A small wooden desk safe, built without glue, needs a roof panel, 20,000 a year, for dry rooms. Measured from the panel's centre, the walls on all four sides are 4 mm thick with their inner faces at 77.5 mm; the two side walls offer seven open-topped notches each, 7.9 mm wide at 23.5 mm pitch, while the front and back each bring seven 8 mm fingers at the same pitch, rising 4 mm to heads 8.8 mm wide and 1 mm high. Decorative cladding on the outer face pushes in sixteen tabs of 8 x 4 mm, standing 46 and 67 mm out towards each edge and 22 mm to either side of the centre line, and eight of 5.6 x 4 mm set across the diagonals at 87.5 and 101 mm.

The panel has to tie four walls together by friction and shape alone. I laser-cut it from 4 mm birch plywood, which makes all its joints in one pass.

Two edges carry fingers and the other two carry notches. The fingers are 8 mm wide and grip in the side walls' 7.9 mm notches. Each ends in a 1 mm high ear that is 0.4 mm wider on each side. The ear lies outside the side wall and stops it from spreading.

The notches for front and back are also 7.9 mm wide. They flare to 8.9 mm at the mouth, so that seven fingers find their way in together.

The cladding slots are 0.1 mm shorter than their tabs, 7.9 and 5.5 mm long. They are a full 4 mm wide, so the grip doesn't change when the sheet comes out thin.

The model, in CadQuery:

```python
"""Top."""

import cadquery as cq

T = 4  # birch plywood, sanded and sorted to 3.8 to 4; joints grip on cut sizes, never on the thickness
FIT, LEAD_IN = 0.1, 0.5  # a slot is this much shorter than its tab, and a notch's mouth flares by this much on each side
HALF = 81.5
INNER = HALF - T
FINGER, FINGER_PITCH, FINGERS, PROUD, EAR = 8, 23.5, 7, 1, 0.4
TIPS = HALF + PROUD
RIB_OFFSET = 22
RIB_TAB, RIB_TABS = 8, (46, 67)
CLIP_STEM = 5.6
CLIPS = (87.5, 101)


def fingers(body):
    """Their ears reach over the neighbouring wall and tie it in."""
    return (
        body.rarray(FINGER_PITCH, 2 * INNER + T, FINGERS, 2)
        .rect(FINGER, T)
        .extrude(T)
        .rarray(FINGER_PITCH, 2 * HALF + PROUD, FINGERS, 2)
        .rect(FINGER + 2 * EAR, PROUD)
        .extrude(T)
    )


def notches(body):
    """Their flared mouths lead the fingers in."""
    half = (FINGER - FIT) / 2
    notch = (
        cq.Workplane("XY")
        .polyline([
            (INNER, -half),
            (HALF, -half),
            (TIPS, -half - LEAD_IN),
            (TIPS, half + LEAD_IN),
            (HALF, half),
            (INNER, half),
        ])
        .close()
        .extrude(T)
        .val()
    )
    row = (
        cq.Workplane("XY")
        .rarray(1, FINGER_PITCH, 1, FINGERS)
        .eachpoint(lambda place: notch.moved(place))
    )
    return body.cut(row).cut(row.rotate((0, 0, 0), (0, 0, 1), 180))


def cladding_slots(body):
    ribs = [(i * x, j * RIB_OFFSET) for x in RIB_TABS for i in (-1, 1) for j in (-1, 1)]
    body = (
        body.pushPoints(ribs)
        .rect(RIB_TAB - FIT, T)
        .extrude(T, combine="cut")
        .pushPoints([(y, x) for x, y in ribs])
        .rect(T, RIB_TAB - FIT)
        .extrude(T, combine="cut")
    )
    for reach in CLIPS:
        body = body.polarArray(reach, 45, 360, 4).rect(T, CLIP_STEM - FIT).extrude(T, combine="cut")
    return body


deck = cq.Workplane("XY").rect(2 * TIPS, 2 * INNER).extrude(T)
deck = notches(fingers(deck))

result = cladding_slots(deck)
```
